A carriage floats on air round the wings of its base. This part closes the wrap from below and carries the lower films. Datum: x = 0 on the screw line of the carriage leg, outward positive; y = 0 at mid length; z = 0 at the leg's lower face.

- The leg is 338 mm long, from x = -11.5 to 7.5, with M5 threads at y = ±30, ±90 and ±150.
- The wing's underside is at z = 4, inboard of x = -11.5. Film: 0.01 mm, in two zones 118 mm long centred at y = ±101.
- Air at 5.5 bar comes down the leg at x = 0, y = ±64. Each zone needs two bought orifice inserts, 3.175 mm in diameter and length.
- A transport lock screws into one end face: M6 at x = -40.5, z = -10.
- Room: x from -51.6 to 9.5, down to z = -23.8.
- It may touch the wing when air is off. 160 a year.

Stiffness comes first, since the film is only 10 µm. Two pads of 38 x 118 mm at the full 5.5 bar would push with 4.9 kN, more than the film ever does. At 20.5 mm thick the keeper then bends about 1 µm at the pad's middle, 20 mm in from the leg.

It is milled from 6061-T6 flat bar, ground, hard anodised and lapped. The coat bears the contact when air is off. The pads stand 3.99 mm above the joint face, parallel to it, and their end edges are chamfered to lead in under the wing.

One gallery is gun-drilled lengthwise at z = -16. Cross drillings from the inner side join it to the inlets and to four orifice seats, and threaded mouths take plugs. Each inlet has a counterbore 0.75 mm deep that squeezes a 1 mm O-ring by 25 %. Six notches, 6 mm deep and open at the outer side, take the screw heads within the thickness.

The part in build123d (millimetres):

```python
"""Keeper."""

from collections import namedtuple
from build123d import *

FILM = 0.01
FOOT_W = 150
WING_Z = 31
WAY_EDGE = 0.8
BUMPER_D = 14
LOCK_Z = 17
LOCK_X = 16
CAR_L, CAR_W, JOINT_Z = 338, 278, 27
LEG_X = 131.5
PAD_Y0 = 42
PAD_Y1 = 160
JET_X = 98
JET_Y = (64, 138)
JET_D = 3.175
JET_TIGHT = 0.02
JET_FEED = 2.3
JET_SEAT_L = 4
RING_SEAT = (6.2, 0.75)  # O-ring 4 x 1 squeezed 25 %
KEEPER_T, KEEPER_W, KEEPER_PAD_W = 20.5, 58, 38
KEEPER_OUT = CAR_W / 2 - LEG_X
KEEPER_IN, KEEPER_PAD = KEEPER_OUT - KEEPER_W, WING_Z - FILM - JOINT_Z
KEEPER_SCREW_Y, NOTCH_W, NOTCH_H = range(-150, 151, 60), 10, 6
KEEPER_AIR_X, KEEPER_AIR_Z = -8.5, -16
Holes = namedtuple("Holes", "name at along d depth tap thread cbore ream sink", defaults=(0, 0, None, None, 0))
PITCH = {3: 0.5, 4: 0.7, 5: 0.8, 6: 1, BUMPER_D: 1}
CLEAR = {3: 3.4, 4: 4.5, 5: 5.5, 6: 6.6}
DOWN = (0, 0, -1)
RIGHT = (1, 0, 0)
BACK = (0, 1, 0)
FRONT = (0, -1, 0)
SIDES = (-1, 1)
STANDS, HANGS = (Align.CENTER, Align.CENTER, Align.MIN), (Align.CENTER, Align.CENTER, Align.MAX)


def tapped(name, at, along, m, thread, depth=None):
    return Holes(name, at, along, round(m - PITCH[m], 1), depth or thread + 3 * PITCH[m], m, thread)


GALLERY_L = CAR_L / 2 + JET_Y[1] + 4
JET_SEAT = {"cbore": (3, JET_SEAT_L), "ream": (JET_D - JET_TIGHT, JET_SEAT_L)}
KEEPER_GALLERY = tapped("gallery", [(KEEPER_AIR_X, -CAR_L / 2, KEEPER_AIR_Z)], BACK, 5, 7, GALLERY_L)
KEEPER_LINKS = [tapped("links", [(KEEPER_IN, s * y, KEEPER_AIR_Z) for s in SIDES], RIGHT, 4, 6, x + 3 - KEEPER_IN) for y, x in zip(JET_Y, (0, KEEPER_AIR_X))]
KEEPER_FEEDS = Holes("jets", [(JET_X - LEG_X, s * y, KEEPER_PAD) for s in SIDES for y in JET_Y], DOWN, JET_FEED,
                     KEEPER_PAD - KEEPER_AIR_Z, **JET_SEAT)
KEEPER_LOCK = tapped("shipping lock", [(FOOT_W / 2 + LOCK_X - LEG_X, CAR_L / 2, LOCK_Z - JOINT_Z)], FRONT, 6, 12)
KEEPER_DROPS = Holes("drops", [(0, s * JET_Y[0], 0) for s in SIDES], DOWN, 3, -KEEPER_AIR_Z, cbore=RING_SEAT)
KEEPER_BORES = Holes("keeper screws", [(0, y, 0) for y in KEEPER_SCREW_Y], DOWN, CLEAR[5], KEEPER_T - NOTCH_H)
KEEPER_HOLES = [KEEPER_GALLERY, *KEEPER_LINKS, KEEPER_FEEDS, KEEPER_DROPS, KEEPER_BORES, KEEPER_LOCK]


def mouths(holes, sunk=0):
    """A place in each hole, so far under its mouth, with z pointing out."""
    way = Vector(holes.along)
    return [Plane(Vector(p) + way * sunk, z_dir=-way).location for p in holes.at]


def drill(table):
    """Cuts a table of holes into the part that is being built."""
    for holes in table:
        with Locations(mouths(holes)):
            for d, depth in ((holes.d, holes.depth), (holes.tap, holes.thread), holes.cbore or (0, 0), holes.ream or (0, 0)):
                if d:
                    Cylinder(d / 2, depth, align=HANGS, mode=Mode.SUBTRACT)
            if holes.sink:
                Cone(0, holes.sink / 2, holes.sink / 2, align=HANGS, mode=Mode.SUBTRACT)


with BuildPart() as keeper:
    with Locations((KEEPER_IN + KEEPER_W / 2, 0)):
        Box(KEEPER_W, CAR_L, KEEPER_T, align=HANGS)
    with Locations((KEEPER_IN + KEEPER_PAD_W / 2, 0)), GridLocations(1, PAD_Y0 + PAD_Y1, 1, 2):
        Box(KEEPER_PAD_W, PAD_Y1 - PAD_Y0, KEEPER_PAD, align=STANDS)
    chamfer(keeper.edges().filter_by(Axis.X).group_by(Axis.Z)[-1], WAY_EDGE)  # leads the pads under the wing
    with BuildSketch(Plane.XY.offset(-KEEPER_T)):
        with Locations([(NOTCH_W / 2, y) for y in KEEPER_SCREW_Y]):
            SlotCenterToCenter(NOTCH_W, NOTCH_W)
    extrude(amount=NOTCH_H, mode=Mode.SUBTRACT)
    drill(KEEPER_HOLES)

result = keeper.part
```
